The user presses and lifts a coffee plunger by this piece. It screws onto a 5 mm rod that ends in a square shoulder and an M4 x 0.7 stud 7 mm long. At the bottom of the stroke it must land on a guide face level with the lid's top, 6.9 mm across with a 5.3 mm bore, and stop the plunger there under a push of up to 100 N. Fingers must get under it to pull the plunger and lid out. No more than 40 mm of height is free above the lid. It should be bright and easy to wipe, and 20,000 are made yearly.

One piece of stainless 304 is turned from bar: a disc for the palm on a slim neck. The neck, thread and rim are cut in one set-up, and the top is faced in a second, which leaves it plain for polishing.

The disc is 30 mm across and 4.5 mm thick, with 0.5 mm rounded edges. The neck is 7.5 mm high, which leaves room for fingertips under the disc.

The neck's 7 mm diameter matches the guide face. With its 0.2 mm chamfer it bears on about 12 mm², so 100 N gives 8 MPa.

The thread is 8.2 mm deep in a 9.5 mm hole. The 7 mm stud can't bottom, so the neck seats on the rod's shoulder and the push doesn't pass through the thread. Above the hole, 2.5 mm of metal remains.

The part in CadQuery (millimetres):

```python
"""Knob."""

import cadquery as cq

KNOB_D, KNOB_T, NECK_D, NECK_H = 30, 4.5, 7, 7.5
EDGE_ROUND, EDGE_BREAK = 0.5, 0.2
THREAD, PITCH = 4, 0.7  # M4
KNOB_TAP, KNOB_DRILL = 8.2, 9.5

knob = (
    cq.Workplane("XY", origin=(0, 0, NECK_H))
    .circle(KNOB_D / 2)
    .extrude(KNOB_T)
    .edges("%CIRCLE")
    .fillet(EDGE_ROUND)
    .faces("<Z")
    .workplane()
    .circle(NECK_D / 2)
    .extrude(NECK_H)
    .faces("<Z")
    .edges()
    .chamfer(EDGE_BREAK)
    .faces("<Z")
    .workplane()
    .hole(THREAD, KNOB_TAP)
    .faces("<Z")
    .workplane()
    .hole(THREAD - PITCH, KNOB_DRILL)
)

result = knob
```
